This is the car-side half of a small gearbox; it locates the gears and half the motor. Datum: axle line and seam; x forward, y across, depth from the seam. In mm.

- Car bracket: flat, at depth 9.4; two M3 bolts at x −23.8, y ±8.75.
- Three steel pins, 1.5 across, held here without play: (−8.33, −3.4), (−13.0, 3.4), (−20.25, 0), ending at depths 6.0, 7.2, 7.3. Their gears end at 2.4, 1.1 and 4.0.
- The last gear, radius 6.7, passes the middle pin between depths 1.7 and 4.0.
- Axle bearing: 5.4 outside, flange 0.8 thick from depth 5.55, two flats 5.8 apart. It carries 31 N, and 123 N in a knock.
- Motor: axis on the seam, front at x −30.05 with a boss 5.8 × 2.3, 18 high, 10 over flats. Windows 4 × 2.4, 0.6 deep, 7 behind its front.
- Four 1.6 screws at (−27.6, ±8.3) and (5, ±8.3) reach 6 past the seam.
- Other half: same outline, with a rebate 0.6 wide and 0.75 deep along the inside of its seam, at the sides and nose.
- Gears visible; grease stays in. 200,000 a year.

Visible gears and 200,000 a year call for clear ABS, injection moulded and parted at the seam, with 1.2 mm walls and 0.6° of draft.

- The pins' bores are 1.48 mm, a 0.02 mm press, so this half alone sets the pins' spacing.
- Each support ends 0.15 mm short of its gear, or 0.05 mm for the rearmost one. The middle gear sits too high for a plain boss, because the large gear sweeps past its pin. A half collar on the far side of the pin reaches up to it instead.
- The bearing presses into a 5.32 mm bore. Two chamfered ribs beside its flats stop it turning.
- A 12 mm collar cradles the motor with 0.05 mm of play a side, and a 0.45 mm lug enters its window.
- Screws form their thread in drafted pilots, 1.27 mm across just below their 1.8 mm mouths and 1.15 mm where the screws end.
- A tongue 0.55 mm wide and 0.6 mm high laps the seam along the sides and nose, against grease.
- The M3 bolts' holes are 3.2 mm at the bracket and widen to 3.4 mm at the seam. At 3.0 mm they would be only 0.02 mm over the largest bolt, so a hole moulded 0.05 mm small would jam. The bolts pass through the other half too, so its designer is asked for 3.2 mm at its outer face.

CAD program (CadQuery, mm):

```python
"""Inner half."""

from math import radians, sqrt, tan
import cadquery as cq

DRAFT = 0.6
TAPER = tan(radians(DRAFT))
BOX_H, BOX_T = 22.5, 18.8
NOSE, REAR = 7.8, -30.0  # from the axle
HALF_T = BOX_T / 2
WALL = 1.2
FLOOR = HALF_T - WALL
ROOT_R = 0.4  # inside corners of mouldings
NOSE_R, REAR_R, EDGE_R = 3.0, 0.8, 0.6
COLLAR_L, COLLAR_H, COLLAR_T, COLLAR_R = 12.0, 20.2, 12.2, 1.0
SEAT_PLAY = 0.05  # a side, round the motor
MOUNT_X, MOUNT_PITCH, MOUNT_D, MOUNT_TUBE_D = -23.8, 17.5, 3.2, 5.1  # the holes clear an M3 bolt at their narrow end, by the bracket
SCREW_X, SCREW_PITCH, SCREW_POST_D = -27.6, 16.6, 4.0
NOSE_SCREW_X, NOSE_POST_D = 5.0, 4.8  # two more screws keep the seam shut at the axle
SCREW_PILOT = 1.1
PILOT_MOUTH_D = 2.0
LAP_W = 0.55
LAP_H = 0.6
PIN_D = 1.5
PIN_BOSS_D = 4.2
PIN_GRIP = 0.02
PIN_CORE_D = 1.0
PIN_LEAD = 0.2
LINER_FLANGE_T = 0.8
LINER_LAND = 0.2
LINER_GRIP = 0.08
STOP_L, STOP_W, STOP_H, STOP_PLAY = 3.6, 1.0, 0.6, 0.05  # ribs beside a liner's flats keep it from turning
END_PLAY = 0.15
LEAD_IN = 0.3
MODULE = 0.5
WHEEL_TEETH = 24
CROWN_PINION_TEETH = 8
SECOND_PINION_TEETH = 9
THIRD_PINION_TEETH = 12
ZIGZAG = 3.4  # the second and third pin stand so far to either side of the middle
CROWN_BACK = -3.9
SECOND_WHEEL = (-1.1, 0.4)  # from, to along the axle
THIRD_HUB_FOOT = -2.4
TAIL_SHOULDER = -5.4
INNER_LINER = (5.4, END_PLAY - TAIL_SHOULDER, HALF_T)
MOTOR_AT = REAR - SEAT_PLAY
CAN_D = 18.0
CAN_FLATS = 10.0
CAN_CORNER_R = 1.6
CAN_T = 0.4
BOSS_D = 5.8
WINDOW_AT = -7.0
WINDOW_L = 4.0
WINDOW_W = 2.4
WINDOW_R = 0.5
LUG_H = 0.45


def centres(teeth):
    """Centre distance of a pinion and its wheel."""
    return MODULE * (teeth + WHEEL_TEETH) / 2


THIRD_PIN = cq.Vector(-sqrt(centres(THIRD_PINION_TEETH) ** 2 - ZIGZAG**2), ZIGZAG, 0)
SECOND_PIN = cq.Vector(THIRD_PIN.x - sqrt(centres(SECOND_PINION_TEETH) ** 2 - (2 * ZIGZAG) ** 2), -ZIGZAG, 0)
CROWN_PIN = cq.Vector(SECOND_PIN.x - sqrt(centres(CROWN_PINION_TEETH) ** 2 - ZIGZAG**2), 0, 0)
SPINDLES = ((CROWN_PIN, -7.3, CROWN_BACK),
            (SECOND_PIN, -7.2, CROWN_BACK - 0.3),
            (THIRD_PIN, -6.0, THIRD_HUB_FOOT))


def pair(x, pitch):
    return (x, pitch / 2), (x, -pitch / 2)


REAR_SCREWS, NOSE_SCREWS = pair(SCREW_X, SCREW_PITCH), pair(NOSE_SCREW_X, SCREW_PITCH)


def turned(points):
    """A solid of revolution about z from (radius, z) corners."""
    return cq.Workplane("XZ").polyline(points).close().revolve(360, (0, 0, 0), (0, 1, 0))


def drafted(d, start, end):
    """A boss or core pin on z, d across at its free end and wider toward its start."""
    return turned([(0, start), (d / 2 + abs(end - start) * TAPER, start), (d / 2, end), (0, end)])


def boss(d, face):
    """A boss that hangs from the housing's floor, with a rounded root."""
    root = d / 2 + (FLOOR - face) * TAPER
    points = [(0, FLOOR + 0.1), (root + 2 * ROOT_R, FLOOR + 0.1), (root + 2 * ROOT_R, FLOOR), (root, FLOOR), (d / 2, face), (0, face)]
    section = (
        cq.Sketch()
        .polygon(points + points[:1])
        .vertices(cq.selectors.NearestToPointSelector((root, FLOOR, 0)))
        .fillet(ROOT_R)
    )
    return cq.Workplane("XZ").placeSketch(section).revolve(360, (0, 0, 0), (0, 1, 0))


def seat(d, mouth, floor, lead=LEAD_IN):
    """A plain bore on z with a lead-in at its mouth."""
    return turned([(0, mouth), (d / 2 + lead, mouth), (d / 2, mouth + lead), (d / 2, floor), (0, floor)])


def can_outline(grow=0.0):
    """A circle with two flats, which face x."""
    return (
        cq.Sketch()
        .circle(CAN_D / 2 + grow)
        .rect(CAN_FLATS + 2 * grow, CAN_D + 2 * grow + 1, mode="i")
        .reset()
        .vertices()
        .fillet(CAN_CORNER_R + grow)
        .reset()
    )


MOTOR_PLANE = cq.Plane(origin=(MOTOR_AT, 0, 0), xDir=(0, 0, 1), normal=(1, 0, 0))


def box_outline(inset=0.0):
    outline = (
        cq.Sketch()
        .push([((NOSE + REAR) / 2, 0)])
        .rect(NOSE - REAR - 2 * inset, BOX_H - 2 * inset)
        .reset()
        .vertices(">X")
        .fillet(NOSE_R - inset)
        .reset()
    )
    if not inset:
        outline = outline.vertices("<X").fillet(REAR_R).reset()
    return outline


def housing_skin():
    """The outside of one half, standing on its seam."""
    skin = (
        cq.Workplane("XY")
        .placeSketch(box_outline())
        .extrude(HALF_T, taper=DRAFT)
        .faces(">Z")
        .edges()
        .fillet(EDGE_R)
    )
    collar_l = COLLAR_L + WALL / 2
    collar = (
        cq.Workplane("XY")
        .center(REAR - COLLAR_L + collar_l / 2, 0)
        .rect(collar_l, COLLAR_H)
        .extrude(COLLAR_T / 2, taper=DRAFT)
        .faces(">Z")
        .edges("|X")
        .fillet(COLLAR_R)
    )
    return skin.union(collar)


def motor_seat():
    """The cradle for the can and its boss, less the lug that stands in the can's window."""
    can = (
        cq.Workplane(MOTOR_PLANE)
        .workplane(offset=WALL / 2)
        .placeSketch(can_outline(SEAT_PLAY))
        .extrude(-COLLAR_L - WALL)
    )
    end = cq.Plane(origin=(REAR, 0, BOSS_D / 2 - CAN_T), xDir=(0, 1, 0), normal=(1, 0, TAPER))
    can = can.cut(cq.Workplane(end).rect(2 * BOX_H, 2 * BOX_H).extrude(5))
    can_boss = cq.Workplane(MOTOR_PLANE).circle(BOSS_D / 2 + SEAT_PLAY).extrude(WALL + 0.5)
    lead = cq.Solid.makeCone(BOSS_D / 2 + 0.5, BOSS_D / 2, 0.5, cq.Vector(MOTOR_AT, 0, 0), cq.Vector(1, 0, 0))
    lug = (
        cq.Workplane("XY", origin=(MOTOR_AT + WINDOW_AT, 0, CAN_FLATS / 2 + SEAT_PLAY))
        .rect(WINDOW_L - 2 * SEAT_PLAY, WINDOW_W - 2 * SEAT_PLAY)
        .extrude(-LUG_H)
        .edges("|Z")
        .fillet(WINDOW_R)
    )
    return can.union(can_boss).union(lead).cut(lug)


def housing_shell():
    """What both halves share: walls, corner posts, motor cradle and mounting holes."""
    room = (
        cq.Workplane("XY")
        .placeSketch(box_outline(WALL))
        .extrude(FLOOR, taper=DRAFT)
        .faces(">Z")
        .edges()
        .fillet(ROOT_R)
    )
    posts = (
        cq.Workplane("XY", origin=(0, 0, FLOOR))
        .pushPoints(pair((REAR + MOUNT_X) / 2, SCREW_PITCH + SCREW_POST_D))
        .rect(MOUNT_X - REAR, 2 * SCREW_POST_D - 0.4)
        .extrude(-FLOOR, taper=DRAFT)
    )
    for x, y in pair(MOUNT_X, MOUNT_PITCH):
        posts = posts.union(drafted(MOUNT_TUBE_D, FLOOR, 0).translate((x, y, 0)))
    for x, y in NOSE_SCREWS:
        posts = posts.union(drafted(NOSE_POST_D, FLOOR, 0).translate((x, y, 0)))
    posts = posts.intersect(cq.Workplane("XY").placeSketch(box_outline(WALL / 2)).extrude(FLOOR))

    shell = housing_skin().cut(room).union(posts).cut(motor_seat())
    for x, y in pair(MOUNT_X, MOUNT_PITCH):
        shell = shell.cut(drafted(MOUNT_D, 0, HALF_T).translate((x, y, 0)))
    return shell


def pin_seat(d, mouth, shoulder, pad=1.0):
    """A seat for a pin; beyond its shoulder the boss is cored out down to the wall, unless only a pad is left."""
    hole = seat(d, mouth, shoulder, lead=PIN_LEAD)
    if shoulder < FLOOR - pad:
        hole = hole.union(drafted(PIN_CORE_D, shoulder, FLOOR))
    return hole


def lap(width, height):
    """The strips along the inside of the seam, on both sides and across the nose."""
    end = MOUNT_X + MOUNT_TUBE_D / 2 + 1 - width
    gap = NOSE_POST_D + 2 - 2 * width
    return (
        cq.Workplane("XY")
        .placeSketch(box_outline(WALL - width))
        .extrude(height)
        .cut(cq.Workplane("XY").placeSketch(box_outline(WALL)).extrude(height))
        .cut(cq.Workplane("XY").center(end - BOX_H / 2, 0).rect(BOX_H, 2 * BOX_H).extrude(height))
        .cut(cq.Workplane("XY").pushPoints(NOSE_SCREWS).rect(gap, gap).extrude(height))
    )


def liner_stops(d, face, end):
    """A rib beside each flat of a liner's flange; its chamfer turns the flange into line as it is pressed home."""
    top = face + LINER_FLANGE_T - STOP_H
    return (
        cq.Workplane("XY", origin=(0, d / 2 + LINER_LAND + STOP_PLAY + STOP_W / 2, top))
        .box(STOP_L, STOP_W, FLOOR - top + 0.1, centered=(True, True, False))
        .faces("<Z")
        .edges("<Y")
        .chamfer(LEAD_IN)
        .mirror("XZ", (0, 0, 0), union=True)
    )


def liner_seat(d, face, end):
    return seat(d - LINER_GRIP, face + LINER_FLANGE_T, end, lead=0.2)


def make_inner_half():
    """The chassis's side of the gearbox, standing on its seam; it is fitted turned over about x."""
    half = housing_shell()
    for pin, foot, gear_foot in SPINDLES:
        at = (pin.x, -pin.y, 0)
        half = half.union(boss(PIN_BOSS_D, END_PLAY - gear_foot).translate(at))
        half = half.cut(pin_seat(PIN_D - PIN_GRIP, END_PLAY - gear_foot, -foot).translate(at))

    # a half collar carries the second gear past the crown
    away = SECOND_PIN - CROWN_PIN
    outer, inner = PIN_BOSS_D / 2 - 0.05, PIN_D / 2 + 0.22
    collar_plane = cq.Plane(
        origin=(SECOND_PIN.x, -SECOND_PIN.y, END_PLAY - SPINDLES[1][2]),
        xDir=(away.x, -away.y, 0),
        normal=(0, 0, 1),
    )
    half = half.union(
        cq.Workplane(collar_plane)
        .moveTo(0, -outer)
        .threePointArc((outer, 0), (0, outer))
        .lineTo(0, inner)
        .threePointArc((inner, 0), (0, -inner))
        .close()
        .extrude(SPINDLES[1][2] - SECOND_WHEEL[0], taper=DRAFT)
    )

    liner_d, liner_face, _ = INNER_LINER
    half = (
        half.union(boss(liner_d + 2 * WALL, liner_face + LINER_FLANGE_T))
        .union(liner_stops(*INNER_LINER))
        .cut(liner_seat(*INNER_LINER))
    )
    for x, y in REAR_SCREWS + NOSE_SCREWS:
        half = half.cut(drafted(SCREW_PILOT, 0, FLOOR).translate((x, y, 0)))
        half = half.cut(seat(SCREW_PILOT, 0, 1, lead=LEAD_IN + 0.05).translate((x, y, 0)))
    for x, y in REAR_SCREWS:
        half = half.cut(drafted(PILOT_MOUTH_D, HALF_T, FLOOR).translate((x, y, 0)))
    return half.union(lap(LAP_W, -LAP_H))


result = make_inner_half()
```
